Below the deck of a tug a vertical tow pin is pushed up by two springs and pressed down by a crank. You design the crosspiece at its foot, on which springs and crank act.

Origin on the pin's axis:
- Pin: 25 mm, flat foot with an M8 thread.
- Two fixed guide rods, 10 mm, at y = ±28. Round each, a spring 15 mm outside pushes up from below.
- A crank roller, 19 mm across, bears on the top between x = 20 and 31. It moves 25 mm to either side in y and must never drop off the edge, as the crank turns right round. The crank's face is at x = 31.5.
- An inductive switch at x = -31 must see the crosspiece when the pin is up.

Batteries start at y = ±42. The springs push with 60 N in all; if the pin jams at mid-stroke, the roller presses with 640 N. 200 a year.

The roller decides the plan. It travels to y = ±25, so a block 76 mm long always has 13 mm left beyond the contact line, and it still clears the batteries by 4 mm. In x the block ends at ±30. That puts 10 mm of the roller's width on it, keeps 1.5 mm from the crank and brings the other side within 1 mm of the switch.

C45 flat bar, 16 mm thick, is sawn to size. Even 640 N from the roller, 25 mm off the pin's axis in both x and y, bends it with only about 10 MPa; the thickness gives depth for the pin's seat. That is a pocket 25.04 mm wide and 5 deep, which centres the pin so that its screw only has to clamp. A 9 mm hole takes the M8 screw from below, through the remaining 11 mm.

Two 10.5 mm holes slide on the rods and keep the block from turning under the off-centre roller. They are smaller than the springs, which therefore seat on the underside without washers.

CAD program (CadQuery, mm):

```python
"""Pin block."""

import cadquery as cq

PIN_D = 25
BLOCK = (60, 76, 16)
BLOCK_SEAT = 5
ROD_Y = 28
ROD_HOLE = 10.5
CLEAR = {3: 3.4, 4: 4.5, 5: 5.5, 6: 6.6, 8: 9, 10: 11}  # clearance holes, ISO 273

ROD_AT = [(0, ROD_Y), (0, -ROD_Y)]

block = (
    cq.Workplane("XY")
    .box(*BLOCK, centered=(True, True, False))
    .faces(">Z")
    .workplane(origin=(0, 0, BLOCK[2]))
    .cboreHole(CLEAR[8], PIN_D + 0.04, BLOCK_SEAT)
    .pushPoints(ROD_AT)
    .hole(ROD_HOLE)
)

result = block
```
